A folding drone arm has a friction brake in its hinge. Springs under the hinge pin's head must press on a brake plate that lies inside the fork, beyond one of its cheeks. This part carries their force through that cheek.

Positions along the pin, from the hinge's middle:
- Brake plate: outer face at 11 mm.
- Cheek: from 11.3 to 17 mm, with a 14 mm bore.
- Far side of the fork, where washer and nut bear: -17 mm.
- Pin: 10 mm shoulder, 40 mm long under its head. The shoulder must stop short of the washer, so that the nut sets the springs.
- Two spring packs in line: 4.62 mm together at 3,040 N, 4.4 mm when flat. They press with an inner edge of 10.2 mm.

The pin also pushes sideways on this cheek with 3.5 kN. Outdoors; 400 a year.

Length is the dimension that matters. Fork, plate and flat springs add up to 32.4 mm, so with a sleeve under 7.6 mm the pin's shoulder could reach the washer before the springs are flat. At 8 mm it ends 0.6 mm short with the springs at their set height, and the nut alone sets the force.

The outside is 13.96 mm, which slides in the 14 mm bore. The 10.05 mm bore slides on the pin and stays smaller than the springs' 10.2 mm edge, so that they land on metal.

The ring's 74 mm² carries 3,040 N at 41 MPa. Sideways, 3.5 kN on 14 x 5.7 mm is 44 MPa. Stainless 303 bears both, does not rust in the joint and turns well from bar. Both outer edges are chamfered so that it enters the cheek easily.

The model, in CadQuery:

```python
"""Hinge sleeve. It slides in the fork's cheek and hands the disc springs' force on to the brake plates.

z runs along the pin; z = 0 is the end on the brake plate, 11 mm from the hinge's middle."""

import cadquery as cq

HINGE_PIN = 10
SLEEVE_D = 14
SLEEVE_L = 8

SLEEVE_OUTSIDE, SLEEVE_BORE = SLEEVE_D - 0.04, HINGE_PIN + 0.05

result = (
    cq.Workplane("XY")
    .circle(SLEEVE_OUTSIDE / 2)
    .extrude(SLEEVE_L)
    .edges("%CIRCLE")
    .chamfer(0.3)
    .faces(">Z")
    .workplane()
    .hole(SLEEVE_BORE)
)
```
